Background: a walking toy moves because its sole rollers turn forward and lock backward. This is the core of one such roller.
- Turns on a loose 2 mm steel axle, between side faces 14.4 mm apart.
- Carries two rubber tyres, one at each end: 12 mm outside, 5.3 mm wide, 8.1 mm bore before stretching.
- A nylon pawl, 2.6 mm wide, drops by its weight into the middle of the roller from a pivot 8.8 mm away.
- Must lock before the tyre has rolled back 5 mm.
- Locked, it holds 10 N at the tread. Nothing but the tyres may touch the floor.
- 400,000 a year.

Ten ratchet teeth lock within 36 degrees, which is π × 12/10 = 3.8 mm at the tread. Fewer than eight would miss the 5 mm.

The ratchet sits in the middle, 3.2 mm wide for a 2.6 mm pawl. Its tips are 10.4 mm across, so they stay 0.8 mm off the floor. They also stand 1 mm above the tyre seats, and so keep the tyres apart. The locking faces are radial and 0.9 mm high. Holding 10 N at the tread puts up to 10 × 6/4.3 = 14 N on one tooth, or about 6 MPa on its face.

The seats are 8.4 mm, which stretches the tyres by nearly 4 percent, and their ends are tapered to lead the tyres on. Overall length is 13.8 mm, leaving 0.3 mm at each side. Acetal runs dry on the steel axle in a 2.15 mm bore, and suits the nylon pawl. The mould parts in the middle of the ratchet.

The model, in build123d:

```python
"""Roller. A ratchet between two tyre seats."""

import math
from build123d import *

def polar(centre, radius, degrees):
    return centre[0] + radius * math.cos(math.radians(degrees)), centre[1] + radius * math.sin(math.radians(degrees))


RUN = 0.15
TALL = 42  # longer than the roller, so the bore goes right through
AXLE_D = 2
TYRE_WIDTH = 5.3
ROLLER_D = 8.4
RATCHET_TEETH, RATCHET_TIP, RATCHET_ROOT, RATCHET_WIDTH = 10, 5.2, 4.3, 3.2
ROLLER_HALF = RATCHET_WIDTH / 2 + TYRE_WIDTH
PAWL_BITE = 42.5


def turned(profile, at=(0, 0), axis="Z", ring=False):
    """A round solid from (radius, place along its axis) pairs. The axis is Z through the point at, or X or Y on the parting."""
    points = dict.fromkeys(profile if ring else [(0, profile[0][1]), *profile, (0, profile[-1][1])])
    solid = Solid.revolve(Face(Wire.make_polygon([(r, 0, z) for r, z in points])), 360, Axis.Z)
    return Pos(*at) * {"Z": Rot(0, 0, 37), "X": Rot(0, 90, 0), "Y": Rot(-90, 0, 0) * Rot(0, 0, 90)}[axis] * solid


pitch = 360 / RATCHET_TEETH
teeth = [polar((0, 0), radius, PAWL_BITE + 8 + k * pitch + turn) for k in range(RATCHET_TEETH) for radius, turn in ((RATCHET_TIP, -4), (RATCHET_TIP, 0), (RATCHET_ROOT, pitch - 10), (RATCHET_ROOT, pitch - 4))]
with BuildPart() as roller:
    with BuildSketch():
        Polygon(*teeth, align=None)
    extrude(amount=RATCHET_WIDTH / 2, both=True)
    edge, seat = ROLLER_HALF, ROLLER_D / 2
    add(turned([(seat - 0.4, -edge), (seat - 0.05, 0.4 - edge), (seat, -RATCHET_WIDTH / 2), (seat, RATCHET_WIDTH / 2), (seat - 0.05, edge - 0.4), (seat - 0.4, edge)]))
    Cylinder((AXLE_D + RUN) / 2, TALL, mode=Mode.SUBTRACT)

result = roller.part
```
